Please design the bar by which a bench vise is tightened. It slides freely through a 16.5 mm cross hole in the screw's ball-shaped head, 58 mm in diameter, so that the user can take the full length on one side.

A 24 mm steel ball closes each end. Each ball has a 10 mm hole with a 90 degree countersink, 13 mm wide, on the outside; its inner flat is 8.9 mm from the ball's centre and the countersink's rim 10.1 mm. The balls must never come off.

200 N at the outer ball should give at least 40 N·m. 400 N must not bend the bar for good. Above that we want it to yield before the vise's castings crack, which we estimate from about 600 N. Bare, oily hands; indoor damp. 2,000 vises a year, one bar each.

This bar is also the vise's overload warning, so it must be soft and its strength known: S235 bar, 16 mm, peeled and not cold-drawn, which would raise its yield. The grade sets only a minimum yield, 235 MPa, so the bar is ordered with a certificate of each batch's measured yield, and no batch above 280 MPa is used.

With 255 mm between ball centres, one ball against the head puts the other 218 mm from the screw's axis: 200 N gives 43.6 N·m. The bar bends where it leaves the head, 190 mm from the hand. Its section modulus is 402 mm³, so 400 N gives 189 MPa, and the 235 MPa yield is reached at about 500 N. At 280 MPa it takes about 590 N, just under the castings' 600 N. Much S235 has 300 MPa, which would take about 630 N: too strong for this bar.

The margin to the castings is narrow. Yield starts at 500 to 590 N, but the bar folds fully only at about 840 to 1,000 N, so a very hard pull may still crack iron first. Tests must show it.

Each end has a 9.9 mm tenon with a shoulder for the ball's flat. Once the ball is on, the tenon is peened into the countersink and dressed to the ball's curve. That needs ductile steel too.

The part in CadQuery (millimetres):

```python
"""Handle. A bar with a tenon at each end, peened into the ball's countersink and dressed flush."""

import math
import cadquery as cq

BAR_D = 16
BALL_D = 24
BALL_SPAN = 255
TENON_D, PEEN_D = 10, 13
BALL_SEAT, PEEN_AT = math.sqrt(BALL_D**2 - BAR_D**2) / 2, math.sqrt(BALL_D**2 - PEEN_D**2) / 2


def shaft(bore):
    """Radius of what runs in a bore: the play comes off the shaft."""
    return bore / 2 - 0.05


at, tenon = BALL_SPAN / 2, shaft(TENON_D)
bar = cq.Workplane("XY").cylinder(2 * (at - BALL_SEAT), BAR_D / 2)

# half the angle that the peened head spans on the ball, from the axis to its rim
mid = math.asin(PEEN_D / BALL_D) / 2
end = (
    cq.Workplane("XZ")
    .moveTo(0, at - BALL_SEAT)
    .lineTo(tenon, at - BALL_SEAT)
    .lineTo(tenon, at + PEEN_AT - PEEN_D / 2 + tenon)
    .lineTo(PEEN_D / 2, at + PEEN_AT)
    .threePointArc(
        (BALL_D / 2 * math.sin(mid), at + BALL_D / 2 * math.cos(mid)),
        (0, at + BALL_D / 2),
    )
    .close()
    .revolve(360, (0, 0), (0, 1))
)

result = bar.union(end).union(end.mirror("XY"))
```
